A small delivery robot has a welded frame with four corner posts, 20 mm square. This member joins a front post to a rear one; their facing sides are 460 mm apart. Two sit low and carry a floor sheet, screwed on from below. Two sit high and hold the rim of the load bay, screwed on from the bay side through the wall of the bay's tub, which stands 2 mm off the member. In both places the M5 screws sit at the middle of the span and 150 mm either side of it. The worst load is a person leaning on the rim: 500 N downward at mid-span of a high one. The robot works outdoors in rain. We need 40 a year, and one part should serve all four places.

The part must weld to 20 mm posts and take three M5 threads in one face. I saw it from 20 x 20 x 2 mm 6063-T6 tube, 460 mm long, so its faces run flush with the posts.

A 2 mm wall is too thin to tap for M5, so each place gets a 7 mm hole with a 9 mm countersink for a countersunk rivet nut. In the high pair the nut also has a 2 mm spacer head, which fills the gap to the tub. The holes are symmetrical about the middle. Turning the tube about its length puts them below or toward the bay, so one part does for all four.

Taken as simply supported, 500 N at mid-span gives 57.5 N m. On a section modulus of 787 mm3 that is 73 MPa, well under the alloy's yield. In the high position the hole lies in a side wall, near the neutral axis, and costs little strength. Paint goes on after the frame is welded.

The model, in OpenSCAD:

```openscad
// Rail, drawn upright: its length runs along z about its middle, and the screw holes face +x.

$fn = 96;

TUBE = 20;
TUBE_WALL = 2;
POST_X = 240;
RIM_SCREWS_X = [-150, 0, 150];
RAIL_L = 2 * POST_X - TUBE;
SCREW_D = 5;
eps = 0.01;

// A countersunk hole down along -z from the origin, with a 90 degree sink.
module countersunk_hole(r, sink_r, depth) {
    rotate_extrude()
        polygon([
            [0, -depth],
            [r, -depth],
            [r, r - sink_r],
            [sink_r + eps, eps],
            [0, eps]
        ]);
}

difference() {
    cube([TUBE, TUBE, RAIL_L], center = true);
    cube([TUBE - 2 * TUBE_WALL, TUBE - 2 * TUBE_WALL, RAIL_L + 2 * eps], center = true);
    for (z = RIM_SCREWS_X)
        translate([TUBE / 2, 0, z])
            rotate([0, 90, 0])
                countersunk_hole(SCREW_D / 2 + 1, SCREW_D / 2 + 2, TUBE / 2);
}
```
